In a desktop robot arm this short link hangs on the forearm's roll drive and holds the wrist drive. Measured ahead from the roll disc's face, which is 19.2 mm across with four M3 threads on a 14 mm circle, at 45° to level, and a centre screw whose 5.7 mm head stands 1.65 mm out, the housing round the disc stands 1.6 mm proud with a 20.2 mm bore, and the wrist axis lies across at 48.6 mm. The wrist drive's case is 24.7 mm deep and 32 across, or 35 over the raised middles of its two faces, which are 14 mm wide, its tail ends at 13.6 mm, and its M2 holes lie 10.25 mm above and below centre, at 19.6 mm on the left face and 15.85 on the right, where its two lead sockets, from 32.7 mm on, must stay open; the wrist turns 90° up and down with cheeks 18.4 mm from centre, outside which nothing may pass 33 mm, the disc sees 0.7 N m of bending and either drive stalls at 2.9 N m, and 300 are made yearly.

There are only 13.6 mm between the disc and the drive's tail, so no screwdriver fits in from the side. The four M3 x 8 screws go in through the empty drive pocket instead, down 6.2 mm bores, and bear on 5.6 mm of plastic. Under 0.7 N m the upper two carry about 700 / (2 x 14.5) = 24 N each. The wrist drive at stall bends the same joint with 2.9 N m, or 2900 / (2 x 14.5) = 100 N each. That presses the PLA under a head with 100 / 17.5 = 5.7 MPa, far below its strength.

A boss as wide as the disc, 3.1 mm long, passes through the housing's bore and keeps the rest 1.5 mm clear of it.

The pocket is a short socket. Above and below the drive its lips run on to 37.6 mm, inside the wrist's cheeks. At the sides, where the wrist swings past, the walls end at 31.1 mm. There they thicken into bevelled eight-sided plates that surround the recessed screw heads.

It is a PLA print, made lying, so that the layers run along the socket's walls.

CAD program (CadQuery, mm):

```python
"""Front forearm; x points ahead, y left and z up, and the roll disc's face lies at x = 83.4."""

import math
import cadquery as cq

SIDES = (1, -1)
FOREARM_SERVO_X, FOREARM_L = 65, 132
SERVO_HEAD, SERVO_TAIL, SERVO_W = 10.2, 35, 24.7
SERVO_FACE, SERVO_STEP, SERVO_RIB = 16, 14.5, 17.5  # half heights: screw faces, output end, raised middle
SERVO_RIB_W = 14
SERVO_HOLE_Y = 10.25
SERVO_HOLE_DRIVE = 29
SERVO_HOLE_BACK = 32.75
DISC_D, DISC_Z, DISC_CIRCLE = 19.2, 18.4, 14
M3_CLEAR = 3.2
M3_BORE = 6.2
M2_CLEAR = 2.4
M2_BORE = 4.4
SERVO_SEAT = 18  # where the servo screws' heads bear
DEEP_SEAT = 24  # where the M3 x 8 screws bear, from the servo's middle
FIT, ROOM, LEAD_IN = 0.2, 0.2, 0.6  # a side in the servo pockets; round what mustn't touch; at mouths
POCKET_Y, POCKET_Z, MOUTH_Z = SERVO_W / 2 + FIT, SERVO_FACE + FIT, 14.2
CRUSH_FOOT, CRUSH_Z = 1, 12  # pointed crush ribs on a pocket's sides, one FIT high, that take up the printer's scatter
LAND_FOOT, LAND_TOP = 2, 1.2  # flat lands, one FIT high, that the servo screws clamp
GROOVE_DEPTH = 1.8  # for the disc's centre screw
FRONT_X, FRONT_Y, FRONT_Z = (86.5, 114.5), 17, 15
FRONT_PLATE = [(FRONT_Y, *FRONT_X, FRONT_Z, 4), (20, 90, FRONT_X[1], 14, 3.5), (22.5, 93, 113, 13, 3)]  # bevelled, eight-sided: y, from, to, half depth, corner
FRONT_LIP = [(107, FRONT_Z), (121, MOUTH_Z)]


def both_sides(half):
    """An outline that is symmetric about its first axis."""
    return [*half, *((u, -v) for u, v in reversed(half))]


def rounds(plane, spots, d, start, end):
    """Holes or bosses of one diameter."""
    return (
        cq.Workplane(plane)
        .workplane(offset=min(start, end))
        .pushPoints(spots)
        .circle(d / 2)
        .extrude(abs(end - start))
    )


def polar(radius, degrees):
    return radius * math.cos(math.radians(degrees)), radius * math.sin(math.radians(degrees))


CENTRE = [(0, 0)]
ROLL_HOLES = [polar(DISC_CIRCLE / 2, a) for a in (45, 135, 225, 315)]
SERVO_5 = cq.Plane(origin=(FOREARM_SERVO_X, 0, 0), xDir=(0, 0, 1), normal=(1, 0, 0))
SERVO_6 = cq.Plane(origin=(FOREARM_L, 0, 0), xDir=(-1, 0, 0), normal=(0, 1, 0))


def athwart(servo):
    """The plane across a servo and along its output, with its normal toward the tail."""
    return cq.Plane(origin=servo.origin, xDir=servo.yDir, normal=servo.xDir)


def servo_spots(x):
    return [(x, s * SERVO_HOLE_Y) for s in SIDES]


def servo_pocket(body, servo, x0, x1):
    """A 25.1 x 32.4 pocket for the 24.7 x 32 case: four crush ribs centre its sides, and four lands lie under the screws in its faces.
    A channel takes the raised middle of each face."""
    rib = [(-CRUSH_FOOT / 2, 0), (0, FIT), (CRUSH_FOOT / 2, 0)]
    land = [(-LAND_FOOT / 2, 0), (-LAND_TOP / 2, FIT), (LAND_TOP / 2, FIT), (LAND_FOOT / 2, 0)]
    quarter = [
        *((POCKET_Y - h, CRUSH_Z + u) for u, h in rib),
        (POCKET_Y, POCKET_Z),
        *((SERVO_HOLE_Y - u, POCKET_Z - h) for u, h in land),
    ]
    outline = both_sides([*quarter, *((-y, z) for y, z in reversed(quarter))])
    across = cq.Workplane(athwart(servo)).workplane(offset=x0)
    case = across.polyline(outline).close().extrude(x1 - x0)
    channel = (
        cq.Workplane(athwart(servo))
        .workplane(offset=x0)
        .rect(SERVO_RIB_W + 2 * ROOM, 2 * (SERVO_RIB + ROOM))
        .extrude(x1 - x0)
    )
    return body.cut(case).cut(channel)


def pocket_mouth(x, sides=1):
    """A lead-in round the pocket and onto its ribs, where it opens at x; with sides = 0, on the two faces only."""
    mouth = []
    for step in (-2 * FIT, LEAD_IN):
        outline = both_sides([(s * (POCKET_Y + sides * step), POCKET_Z + step) for s in SIDES])
        mouth.append(cq.Wire.makePolygon([(x - LEAD_IN + step, y, z) for z, y in outline], close=True))
    return cq.Workplane(obj=cq.Solid.makeLoft(mouth, True))


def window(x0, x1, z, corner=3):
    return both_sides([(x0, z - corner), (x0 + corner, z), (x1 - corner, z), (x1, z - corner)])


plate = cq.Workplane(
    obj=cq.Solid.makeLoft(
        [
            cq.Wire.makePolygon([(x, y, z) for x, z in window(*outline)], close=True)
            for y, *outline in FRONT_PLATE
        ],
        True,
    )
)
lip = cq.Workplane("XZ").polyline(both_sides(FRONT_LIP)).close().extrude(SERVO_FACE, both=True)

forearm = (
    cq.Workplane("XY", origin=(sum(FRONT_X) / 2, 0, 0))
    .box(FRONT_X[1] - FRONT_X[0], 2 * FRONT_Y, 2 * FRONT_Z)
    .union(plate)
    .union(plate.mirror("XZ"))
    .union(lip)
)

# Takes a servo tail first, up to a stop, with two screws in each face; the walls on those begin further in.
forearm = servo_pocket(forearm, SERVO_6, -SERVO_HEAD - 2, SERVO_TAIL)
forearm = forearm.cut(pocket_mouth(FRONT_LIP[-1][0])).cut(pocket_mouth(FRONT_X[1], 0))
for way, x in ((1, SERVO_HOLE_DRIVE), (-1, SERVO_HOLE_BACK)):
    forearm = forearm.cut(
        rounds(SERVO_6, servo_spots(x), M2_CLEAR, way * SERVO_STEP, way * SERVO_SEAT)
    ).cut(rounds(SERVO_6, servo_spots(x), M2_BORE, way * SERVO_SEAT, way * 40))

# The boss that sits on a roll servo's disc; its four screws go in from the next servo's pocket.
forearm = (
    forearm.union(rounds(SERVO_5, CENTRE, DISC_D, DISC_Z, FRONT_X[0] - FOREARM_SERVO_X))
    .cut(rounds(SERVO_5, CENTRE, M3_BORE, DISC_Z, DISC_Z + GROOVE_DEPTH))
    .cut(rounds(SERVO_5, ROLL_HOLES, M3_CLEAR, DISC_Z, DEEP_SEAT))
    .cut(rounds(SERVO_5, ROLL_HOLES, M3_BORE, DEEP_SEAT, FOREARM_L - SERVO_TAIL - FOREARM_SERVO_X))
)

result = forearm
```
